If the 6 kV winding of a transformer breaks through to the 400 V side, a spark gap earths the neutral, and one conductor must join that gap to the neutral terminal; in normal service it carries no current. Taking the axis of the M12 terminal stud and the top of the cover as datum, it is clamped on a nut's top face at 110.3 mm, under a 24 mm washer, and on the spark gap's top face at 54 mm, whose M6 stud stands 50 mm behind the terminal. The neutral bushing, up to 57 mm across above the 54 mm level, must not be touched, both porcelain pieces vary in height, and the 1,500 made a year stand in the rain at −25 to +40 °C.

The two clamping faces lie 56.3 mm apart in height and 50 mm apart in plan, with a bushing in the way. A flat strip bent to a Z joins them: 1 mm copper, cut by laser, bent twice and tinned for its outdoor joints.

The upright stands 31 mm from the terminal's axis. Beside it the bushing's widest radius is 28.5 mm, so 2.5 mm of air remains. The lower leg turns aside to reach the M6 stud.

The upright is 8 mm wide and thin enough to bend by hand. It follows the height of the porcelain as the nuts are tightened, where a stiff bar would pull on the spark gap. The upper leg widens to a 22 mm palm round a 13 mm hole for the terminal; the lower leg is 12 mm wide, with a 6.6 mm hole for the gap.

The model, in CadQuery:

```python
"""Gap link. Origin under the upright; the upper leg reaches the terminal, the lower one turns aside to the spark gap."""

from math import cos, radians, sin
import cadquery as cq

LV_Y = -70
LV_NUT_Z = 97
GAP_Y = -20
GAP_H = 26
GAP_Z = 28
LINK_T = 1
LINK_REACH, LINK_ANGLE, LINK_W, LINK_EYE_R, LINK_PALM_R = 31, 35, 8, 6, 11
NUT_H = {5: 4.7, 6: 5.2, 8: 6.8, 10: 8.4, 12: 10.8}
WASHER = {4: (4.3, 9, 0.8), 5: (5.3, 10, 1), 6: (6.4, 12, 1.6), 10: (10.5, 20, 2), 12: (13, 24, 2.5)}
CLEAR = {4: 4.5, 5: 5.5, 6: 6.6, 8: 9, 10: 11, 12: 13}


def polar(r, angle):
    return r * cos(radians(angle)), r * sin(radians(angle))


def z_strap(first, rise, second, t, width):
    """A strap bent to a Z in the YZ plane: one leg toward +y on z = 0, the other toward -y on z = rise."""
    return (
        cq.Workplane("YZ")
        .moveTo(first, 0)
        .lineTo(first, t)
        .lineTo(2 * t, t)
        .tangentArcPoint((t, 2 * t), relative=False)
        .lineTo(t, rise - t)
        .tangentArcPoint((-t, rise + t), relative=False)
        .lineTo(-second, rise + t)
        .lineTo(-second, rise)
        .lineTo(-t, rise)
        .tangentArcPoint((0, rise - t), relative=False)
        .lineTo(0, 2 * t)
        .tangentArcPoint((2 * t, 0), relative=False)
        .close()
        .extrude(width / 2, both=True)
    )


LINK_Z = GAP_Z + GAP_H
LINK_RISE = LV_NUT_Z + WASHER[12][2] + NUT_H[12] - LINK_Z

x, behind = polar(GAP_Y - LV_Y, 90 + LINK_ANGLE)
y, w, r = behind - LINK_REACH, LINK_W / 2, LINK_EYE_R
corner = r - 1
height = LINK_RISE + LINK_T

strap = z_strap(y + LINK_W, LINK_RISE, LINK_REACH + LINK_PALM_R + 1, LINK_T, 2 * (LINK_W - x))
palm = cq.Workplane("XY").center(0, -LINK_REACH).circle(LINK_PALM_R).extrude(height)
plan = (
    cq.Workplane("XY")
    .moveTo(-w, -LINK_REACH)
    .lineTo(w, -LINK_REACH)
    .lineTo(w, y)
    .tangentArcPoint((w - r, y + r), relative=False)
    .lineTo(x - r + corner, y + r)
    .tangentArcPoint((x - r, y + r - corner), relative=False)
    .lineTo(x - r, y - r + corner)
    .tangentArcPoint((x - r + corner, y - r), relative=False)
    .lineTo(-w - 1, y - r)
    .tangentArcPoint((-w, y - r - 1), relative=False)
    .close()
    .extrude(height)
    .union(palm)
)

result = (
    plan.intersect(strap)
    .pushPoints([(x, y)])
    .circle(CLEAR[6] / 2)
    .cutBlind(height)
    .pushPoints([(0, -LINK_REACH)])
    .circle(CLEAR[12] / 2)
    .cutBlind(height)
)
```
